Please design the pivot pin between a robot's forearm and the rod that drives it. The pin stays fixed in the forearm, and the rod swings on it.

Positions along the axis, from the outer face of the forearm's eye:
- 0 to 75: aluminium eye, bore 48 mm. Four M6 threads on a 62 mm circle in the outer face.
- 79 to 89: lip seal for a 48 mm shaft.
- 91 to 151: two tapered bearings of 40 mm bore with a spacer between. Their inner rings slide on and are clamped from the far end.
- From 151: a self-locking nut, M35 × 1.5, 8 mm wide.
- 163: floor of the closing cap.

The rod loads the pin midway between the bearings with up to 49 kN, in both directions. The bearings are greased. 200 a year.

Only one end is held, so bending governs. The worst section is where the pin steps down to the bearings' 40 mm, 30 mm from the load: 49 kN × 30 mm over 6,280 mm³ gives 235 MPa, reversing. I use heat-treated 42CrMo4, which yields above 600 MPa, so the pin stays straight.

To last, it needs more, because a sharp inner corner at the step would crack in time. The step therefore has a 1 mm radius, the most that the bearing's own corner clears. Even that about doubles the stress to 470 MPa, and this steel endures some 350 MPa of reversing bending. So the radius and both fits are induction-hardened before grinding, 2 mm deep to at least 52 HRC. This raises the endurance at the step by half or more, to at least 525 MPa, 12% above the stress.

The pin is turned between chuck and centre, hardened, then ground on its two fits:
- **48.04 mm** through the eye and on to 91 mm. It presses into the eye, gives the seal its running surface and ends in the shoulder for the first bearing.
- **39.99 mm** for the inner rings, which must slide so that the nut can clamp them on their spacer.

A 76 × 8 mm flange stops the pin at the eye's outer face and takes the four M6 screws, so it can neither turn nor creep out. A 32.5 mm relief lets the thread run out before the nut. The pin ends at 161 mm, 2 mm short of the cap's floor. The centre hole stays in the threaded end.

The part in CadQuery (millimetres):

```python
"""Tail pin. z = 0 is the flange's outer face, 8 mm outside the eye's outer face; the thread is at the top."""

import math
import cadquery as cq

PRESS_FIT = 0.04
CONE_FIT = 0.01
CLEAR = 6.6
CENTRE_HOLE = 4
BEARING_BORE = 40
BOSS_LENGTH = 84
TAIL_WIDTH = 75
PIVOT_GAP = 4
PIN_D = 48
SCREW_CIRCLE = 62
BOSS_LIP = 12
PIN_FLANGE = 8
STEP_RADIUS = 1  # in the corner at the first bearing's shoulder; the inner ring clears no more
CHAMFER = 1

shoulder = PIN_FLANGE + TAIL_WIDTH + PIVOT_GAP + BOSS_LIP
nut = shoulder + BOSS_LENGTH - 2 * BOSS_LIP
top = nut + 10

flange_r = 76 / 2
press_r = (PIN_D + PRESS_FIT) / 2
bearing_r = (BEARING_BORE - CONE_FIT) / 2
relief_r = 32.5 / 2
thread_r = 35 / 2

# Both fits and the radius between them are induction-hardened before grinding, 2 mm deep to at least 52 HRC
profile = [
    (0, 0),
    (flange_r - CHAMFER, 0),
    (flange_r, CHAMFER),
    (flange_r, PIN_FLANGE - CHAMFER),
    (flange_r - CHAMFER, PIN_FLANGE),
    (press_r, PIN_FLANGE),
    (press_r, shoulder - CHAMFER),
    (press_r - CHAMFER, shoulder),
    (bearing_r, shoulder),
    (bearing_r, nut - 3 - CHAMFER),
    (bearing_r - CHAMFER, nut - 3),
    (relief_r, nut - 3),
    (relief_r, nut),
    (thread_r, nut),
    (thread_r, top - CHAMFER),
    (thread_r - CHAMFER, top),
    (CENTRE_HOLE * math.tan(math.radians(30)), top),
    (0, top - CENTRE_HOLE),
]

pin = (
    cq.Workplane("XZ")
    .polyline(profile)
    .close()
    .revolve(360, (0, 0, 0), (0, 1, 0))
)

pin = (
    pin.edges("%CIRCLE")
    .filter(lambda e: abs(e.Center().z - shoulder) < 0.1 and e.radius() < bearing_r + 0.1)
    .fillet(STEP_RADIUS)
)

screw_holes = (
    cq.Workplane("XY")
    .polarArray(SCREW_CIRCLE / 2, 45, 360, 4)
    .circle(CLEAR / 2)
    .extrude(PIN_FLANGE)
)

result = pin.cut(screw_holes)
```
